This part spaces two metal plates 29.5 mm apart in a prosthetic hand's drive block, steadies four gearmotors, carries a circuit board and ties the block to the palm. From the first motor's axis at the lower plate, x along the row and y toward the back, the 12 × 10 mm motors stand at x 0, 13.5, 27 and 40.5; nuts 7.2 mm wide slide on screws at y −10.5 before the first three, the first nut reaching 8.4 mm to the right, and a fourth runs beside the last motor, at (51, 0); thrust washers 7.8 mm across turn with the screws and stand 0.5 mm below the upper plate; M2 plate screws sit at (6.75, −7.8), (20.25, −10) and (33.75, −10), palm screws enter in front at (x, z) (20.25, 8), (20.25, 22.5) and (33.75, 22.5), through bosses that end at y −14, and on the left at y −8.5, z 10, 18 and 26, through bosses that end at x −7, −8.1 and −8.95, and the board lies at y 7.5, screwed at x 6.75, z 16.5. Cords pull the upper plate with 348 N, mostly taken by the palm; 200 a year.

The frame has to fill what motors and nuts leave free, with screws from five directions. At 200 a year that is a sintered PA12 part, with threaded inserts melted in for all thirteen M2 screws.

The nuts run in open channels with 0.4 mm of air a side. Between the second and third this leaves a rail of 13.5 − 7.2 − 0.8 = 5.5 mm. An insert's 3 mm hole keeps 1.25 mm of nylon on each side, so plate and palm screws both go into the rails. These run the full 29.5 mm and set the plates' distance. The third has 1.1 mm on its outside. The first is cut back for the first nut's arm, which leaves only 0.8 mm in front of its inserts: back that wall with a block in the channel while they are melted in, so that it can't bulge toward the nut.

The plain channels would be too tight for the thrust washers: 8 mm round 7.8 mm leaves 0.1 mm a side, and sintered nylon may be off by 0.3 mm, so a washer could rub. Each of the three channels therefore has a round relief at its upper end, 8.6 mm across and 1 mm deep about the screw's axis. That gives 0.4 mm of air and leaves 0.97 mm of nylon to the nearest insert.

Behind the channels a 1.35 mm web, 1.05 mm at the reliefs, separates nuts and motors. The motors are held at the upper plate already, so the cradle only steadies their cans, from z 6 to 19, with 0.15 mm of clearance. The rest stays open for wires and saves mass.

One boss carries the board's screw, and two posts support the board against the push of plugs.

The part in FreeCAD (millimetres):

```python
"""Guide frame. Spaces the plates, cradles the motors and carries the board; the nuts run clear of it.
The brief's datum, the first motor's axis at the lower plate, lies at (-28.5, 6.5, 31) here."""

import FreeCAD as App
import Part
from FreeCAD import Vector

FIT = 0.15  # clearance round the motors
CLEAR = {1.6: 1.8, 2: 2.2, 3: 3.4, 4: 4.3}
INSERT = {2: 3, 3: 4, 4: 5}  # length of the heat-set inserts
PALM = [(6.8, -27.5, 27.5, -27.5, 27.5, 2, 2, 0), (9.5, -27.6, 27.6, -27.5, 27.5, 2, 2, 0.7), (14.5, -31.3, 30.5, -27.6, 27.4, 2.2, 2.2, 8.5),
        (22.5, -36.4, 33, -27, 27, 2.6, 2.8, 10), (31, -39, 33.5, -25, 26.2, 3, 3.6, 8), (47, -41.6, 33, -21.5, 24.4, 3.4, 4, 11),
        (57, -42.7, 32.5, -19.8, 22.9, 3.6, 4, 13), (68, -43.8, 31.6, -18.2, 20.8, 3.7, 4, 6), (79, -45, 29.5, -16.4, 18, 3.8, 4, 0.5),
        (86, -44.6, 28, -14.6, 15.2, 3.8, 4.5, 0), (91, -44.4, 27.2, -11.5, 13, 3.8, 5, 0), (98, -44.2, 26.4, -6, 10.2, 3.8, 6, 0)]
SIDE_SCREWS, SIDE_Y, SIDE_GRIP = (41, 49, 57), -2, 4.8  # z, y: they hold the motor block from the little finger's side
LANE = 13.5
MOTOR_Y = 6.5
FACE_Z = 60.5
FRAME_L = 29.5
MODULE = 0.5
MOTOR_TEETH = 20
SCREW_TEETH = 22
CENTRES = MODULE * (MOTOR_TEETH + SCREW_TEETH) / 2
MOTORS = {lane: (-28.5 + LANE * k, MOTOR_Y) for k, lane in enumerate(("ring", "thumb", "middle", "index"))}
SCREWS = {lane: (x + CENTRES, y) if lane == "index" else (x, y - CENTRES) for lane, (x, y) in MOTORS.items()}
TIES = [(x + LANE / 2, y) for (x, _), y in zip(MOTORS.values(), (-1.3, -3.5, -3.5))]
END_Z = FACE_Z - FRAME_L
MOTOR_W = 12
MOTOR_H = 10
NUT_W = 7.2
NUT_AIR = 0.4
WASHER_RELIEF = 8.6, 1  # round the thrust washers, which are 7.8 across and reach 0.5 into the channels: across, deep
FRAME_FRONT, CRADLE_Z = -7.5, (37, 50)
MOUNTS = [(TIES[1][0], 39), (TIES[1][0], 53.5), (TIES[2][0], 53.5)]
BOARD_Y = 14
BOARD_SCREWS = [(TIES[0][0], 47.5), (TIES[0][0], FACE_Z + 2), (TIES[2][0], FACE_Z + 2)]


def rod(a, b, d):
    """A cylinder of diameter d from a to b."""
    a, b = Vector(a), Vector(b)
    return Part.makeCylinder(d / 2, (b - a).Length, a, b - a)


def prism(corners, z, height):
    """An upright prism on (x, y) corners, from z up."""
    points = [Vector(x, y, z) for x, y in corners]
    return Part.Face(Part.makePolygon(points + points[:1])).extrude(Vector(0, 0, height))


def insert_hole(at, way, d, tip=1.5, above=0.5):
    """Seat of a heat-set insert that opens that way, and room for the screw's tip."""
    at, way = Vector(at), Vector(way)
    end = at - way * INSERT[d]
    return rod(at + way * above, end, d + 1).fuse(rod(end, end - way * tip, CLEAR[d]))


def between(rows, s, stops=None):
    """The row at s, on curves that pass through the rows and never overshoot them."""
    stops = stops or [r[0] for r in rows]
    rates = [[(v - u) / (t1 - t0) for u, v in zip(a, b)] for a, b, t0, t1 in zip(rows, rows[1:], stops, stops[1:])]
    slopes = [rates[0], *([2 * p * q / (p + q) if p * q > 0 else 0 for p, q in zip(a, b)] for a, b in zip(rates, rates[1:])), rates[-1]]
    k = sum(s > t for t in stops[1:-1])
    h = stops[k + 1] - stops[k]
    t = (s - stops[k]) / h
    return [(1 + 2 * t) * (1 - t) ** 2 * a + t * (1 - t) ** 2 * h * p + t * t * (3 - 2 * t) * b + t * t * (t - 1) * h * q
            for a, b, p, q in zip(rows[k], rows[k + 1], slopes[k], slopes[k + 1])]


SIDE_INSERTS = [Vector(between(PALM, z)[1] + 0.45 + SIDE_GRIP, SIDE_Y, z) for z in SIDE_SCREWS]


def can(x, y, z, height, grow=0.0):
    """A motor's can: round, with two flats."""
    half = MOTOR_H / 2 + grow
    barrel = Part.makeCylinder(MOTOR_W / 2 + grow, height, Vector(x, y, z))
    return barrel.common(Part.makeBox(20, 2 * half, height, Vector(x - 10, y - half, z)))


left, right = MOTORS["ring"][0], MOTORS["index"][0] + 4.5
web, back = MOTOR_Y - MOTOR_H / 2 - FIT, MOTOR_Y + MOTOR_H / 2 + 1.3
nut_screws = list(SCREWS.values())[:3]

# the frame, with a channel for each nut
frame = prism([(left - 5.3, FRAME_FRONT), (TIES[2][0] + 2.6, FRAME_FRONT), (TIES[2][0] + 2.6, 0), (right, 0), (right, web), (left - 5.3, web)], END_Z, FRAME_L)
half = NUT_W / 2 + NUT_AIR
channels = [Part.makeBox(2 * half, 12, FRAME_L, Vector(x - half, y + half - 12, END_Z)) for x, y in nut_screws]
frame = frame.cut(channels)

# the ring's nut reaches across to the balancer's rod
x, y = SCREWS["ring"]
frame = frame.cut(Part.makeBox(LANE, 6, FRAME_L, Vector(x, y + NUT_AIR - 6, END_Z))).removeSplitter()
corner = Vector(x + half, y + NUT_AIR, END_Z + FRAME_L / 2)
frame = frame.makeFillet(1.8 - NUT_AIR, [e for e in frame.Edges if e.CenterOfMass.distanceToPoint(corner) < 0.01])

# the motors' cradle
height = CRADLE_Z[1] - CRADLE_Z[0]
cradle = prism([(left - 5, 0.2), (right, 0.2), (right, MOTOR_Y), (right - 2.5, MOTOR_Y), (right - 2.5, back), (left - 4, back), (left - 7.2, back - 3.6), (left - 7.2, 3)],
               CRADLE_Z[0], height)
cradle = cradle.cut([can(x, y, CRADLE_Z[0], height, FIT) for x, y in MOTORS.values()])
frame = frame.fuse(cradle).removeSplitter()

bosses = [rod((x, back - 0.5, z), (x, BOARD_Y, z), 5)
          for x, z in (BOARD_SCREWS[0], (TIES[1][0], 41), (TIES[2][0], 41))]  # the board's boss and its rests under the sockets
bosses += [rod(at, (left - 4.5, SIDE_Y, at.z), 6) for at in SIDE_INSERTS]
frame = frame.fuse(bosses).removeSplitter()

holes = [insert_hole((x, y, z), (0, 0, way), 2, 1.6) for z, way in ((FACE_Z, 1), (END_Z, -1)) for x, y in TIES]
holes += [insert_hole((x, FRAME_FRONT, z), (0, -1, 0), 2, 1.6) for x, z in MOUNTS]
holes += [insert_hole(at, (-1, 0, 0), 2, 3.5) for at in SIDE_INSERTS]
holes.append(insert_hole((BOARD_SCREWS[0][0], BOARD_Y, BOARD_SCREWS[0][1]), (0, 1, 0), 2, 0.7))
frame = frame.cut(holes)
frame = frame.cut([rod((x, y, FACE_Z - WASHER_RELIEF[1]), (x, y, FACE_Z + 1), WASHER_RELIEF[0]) for x, y in nut_screws])  # the thrust washers turn here

result = frame.removeSplitter()
Part.show(result)
```
